Design the ring gear that passes a motor's torque into the hollow reducer of a robot's base. Height 0 is its seat on the reducer's input; up is positive.

- Input: 69.96 mm pilot, 4 mm high; six M5 threads on a 100 mm circle, the first on the x axis.
- Pinion: 26 teeth, module 1.5, 20°, axis 94.5 mm away, teeth from −1 to 15.
- Bearing 80 × 100 × 10 from 16 to 26 steadies the gear; its inner ring is 86.4 mm across at the face.
- A standing housing face lies at 16, out to 115 mm diameter. The chamber is 162 mm across.
- A 61 mm pipe stands in the middle.
- Peak torque 38 N m, up to 1,220 rpm, in grease.
- 800 a year.

A centre distance of 94.5 mm with 26 teeth of module 1.5 leaves 100 teeth for this gear, 153 mm over the tips.

It is hobbed from 16MnCr5 and case-hardened. Bore and bearing journal are then ground, as both decide how true the teeth run.

The rim is 14 mm wide, so the 16 mm pinion overlaps it by 1 mm each side. The tooth force is 38 N m / 75 mm = about 510 N, or 36 N per millimetre of face.

A 70 mm bore fits the input's pilot and clears the pipe by 4.5 mm. The six screw heads sit in counterbores 6 mm deep, because the standing face is only 2 mm above the rim.

An 86 mm shoulder bridges those 2 mm and touches the bearing's inner ring only. The journal above it is 80.01 mm, for a light press.

The part in FreeCAD (millimetres):

```python
"""Centre gear."""

import math
import FreeCAD as App
import Part
from FreeCAD import Vector

LEAD_IN = 0.5
BEARING_TIGHT = 0.01
CLEAR = {3: 3.4, 4: 4.5, 5: 5.5, 6: 6.6, 8: 9, 10: 11, 12: 13.5, 16: 18}
SINK = {3: 6, 4: 8, 5: 9.5, 6: 11, 8: 14, 10: 17.5, 12: 20}  # counterbores


def polar(radius, angle):
    return (radius * math.cos(math.radians(angle)), radius * math.sin(math.radians(angle)))


def ring(circle, count, first=0):
    return [polar(circle / 2, first + k * 360 / count) for k in range(count)]


J1_MODULE = 1.5
CENTRE_TEETH = 100
CENTRE_GEAR_LEVEL, CENTRE_GEAR_WIDTH, CENTRE_GEAR_BORE, CENTRE_GEAR_SCREWS = 290, 14, 70, ring(100, 6)
CENTRE_BEARING, CENTRE_BEARING_LEVEL = (80, 100, 10), 306


def turned(profile):
    """A profile of (radius, z) revolved about Z."""
    points = [Vector(r, 0, z) for r, z in profile]
    face = Part.Face(Part.makePolygon(points + points[:1]))
    return face.revolve(Vector(0, 0, 0), Vector(0, 0, 1), 360)


BACKLASH = 0.05  # of the module, off each gear


def tooth_gaps(module, count, start, end, angle=20):
    """What the hob takes from a blank: involute teeth, one of them on +x."""
    pitch, angle = module * count / 2, math.radians(angle)
    base, root, beyond = pitch * math.cos(angle), pitch - 1.25 * module, pitch + 1.1 * module

    def flank(radius, middle, hand):
        pressure = math.acos(base / radius)
        half = module * (math.pi / 2 - BACKLASH) / (2 * pitch) + math.tan(angle) - angle - math.tan(pressure) + pressure
        return Vector(*polar(radius, middle + hand * math.degrees(half)), start)

    step = 360 / count
    radii = (root, (root + beyond) / 2, beyond)
    edges = []
    for k in range(count):
        middle = k * step
        rise = [flank(r, middle, -1) for r in radii]
        fall = [flank(r, middle, 1) for r in reversed(radii)]
        edges += [
            Part.Arc(*rise).toShape(),
            Part.LineSegment(rise[-1], fall[0]).toShape(),
            Part.Arc(*fall).toShape(),
            Part.LineSegment(fall[-1], flank(root, middle + step, -1)).toShape(),
        ]
    toothed = Part.Face(Part.Wire(edges)).extrude(Vector(0, 0, end - start))
    return Part.makeCylinder(beyond + 1, end - start, Vector(0, 0, start)).cut(toothed)


CENTRE_HUB, CENTRE_HEADS = CENTRE_BEARING_LEVEL - CENTRE_GEAR_LEVEL, 8

tip = J1_MODULE * (CENTRE_TEETH + 2) / 2
hub = 86 / 2
journal = (CENTRE_BEARING[0] + BEARING_TIGHT) / 2
bore = CENTRE_GEAR_BORE / 2
top = CENTRE_HUB + 10

# The turned blank, with a lead-in on each free end and mouth
piece = turned([
    (tip - LEAD_IN, 0),
    (tip, LEAD_IN),
    (tip, CENTRE_GEAR_WIDTH),
    (hub, CENTRE_GEAR_WIDTH),
    (hub, CENTRE_HUB),
    (journal, CENTRE_HUB),
    (journal, top - LEAD_IN),
    (journal - LEAD_IN, top),
    (bore + LEAD_IN, top),
    (bore, top - LEAD_IN),
    (bore, LEAD_IN),
    (bore + LEAD_IN, 0),
])
# Half a tooth round, so that the seam falls in a gap
piece.rotate(Vector(0, 0, 0), Vector(0, 0, 1), 180 / CENTRE_TEETH)

piece = piece.cut(tooth_gaps(J1_MODULE, CENTRE_TEETH, 0, CENTRE_GEAR_WIDTH))

# Screw holes and their counterbores
for x, y in CENTRE_GEAR_SCREWS:
    piece = piece.cut(Part.makeCylinder(CLEAR[5] / 2, CENTRE_GEAR_WIDTH + 2, Vector(x, y, -1)))
    piece = piece.cut(Part.makeCylinder(SINK[5] / 2, CENTRE_GEAR_WIDTH - CENTRE_HEADS, Vector(x, y, CENTRE_HEADS)))

result = piece
Part.show(result)
```
